A motor's holding brake is a pack of discs that springs press with 84 N against a fixed end, and this piece is that end. A friction disc rubs on its rear face between diameters of 31 and 38.3 mm and puts 0.4 N m into it. Three spacers, 4.5 mm across, carry it on a 43.4 mm circle, starting at 30 degrees, each with an M2.5 screw through it whose 4.7 mm head lies in front. The whole pack is slid over a toothed hub of 22 mm on the shaft, and the housing round it has a bore of 51 mm at its narrowest. The air is dry and dusty, at about 100 C; one goes into each of 20,000 motors a year.

The disc needs a flat, bare steel face and the screws need a seat. A flat ring gives both, so it is blanked from DC01 sheet, 2 mm thick.

Blanking leaves the ring slightly dished, and the brake's gap is only as even as this face. The friction side is therefore ground flat. Zinc protects the rest; on the rubbing band it would wear off and change the friction.

The outside is 50.4 mm. This puts 2.1 mm of metal outside each screw hole and carries the full width of the 4.7 mm heads, with 0.3 mm left to the housing. The bore of 24 mm passes the hub with 1 mm all round and stays well inside the rubbing band.

The three holes are 2.7 mm, close on the M2.5 screws.

The part in build123d (millimetres):

```python
"""Brake plate."""

import math
from build123d import *

PLATE_D = 50.4
PLATE_BORE = 24
PLATE_T = 2
SPACER_PCD = 43.4
SPACER_BORE = 2.7
SPACER_ANGLE = 30


def polar(r, degrees):
    return r * math.cos(math.radians(degrees)), r * math.sin(math.radians(degrees))


def circle_of(pcd, count, start=0):
    return [polar(pcd / 2, start + k * 360 / count) for k in range(count)]


SPACER_XY = circle_of(SPACER_PCD, 3, SPACER_ANGLE)


def annulus(outside, bore, z=0):
    with BuildSketch(Plane.XY.offset(z)) as sketch:
        Circle(outside / 2)
        Circle(bore / 2, mode=Mode.SUBTRACT)
    return sketch.sketch


def discs(places, d, z):
    with BuildSketch(Plane.XY.offset(z)) as sketch:
        with Locations(*places):
            Circle(d / 2)
    return sketch.sketch


with BuildPart() as plate:
    extrude(annulus(PLATE_D, PLATE_BORE), PLATE_T)
    extrude(discs(SPACER_XY, SPACER_BORE, 0), PLATE_T, mode=Mode.SUBTRACT)

result = plate.part
```
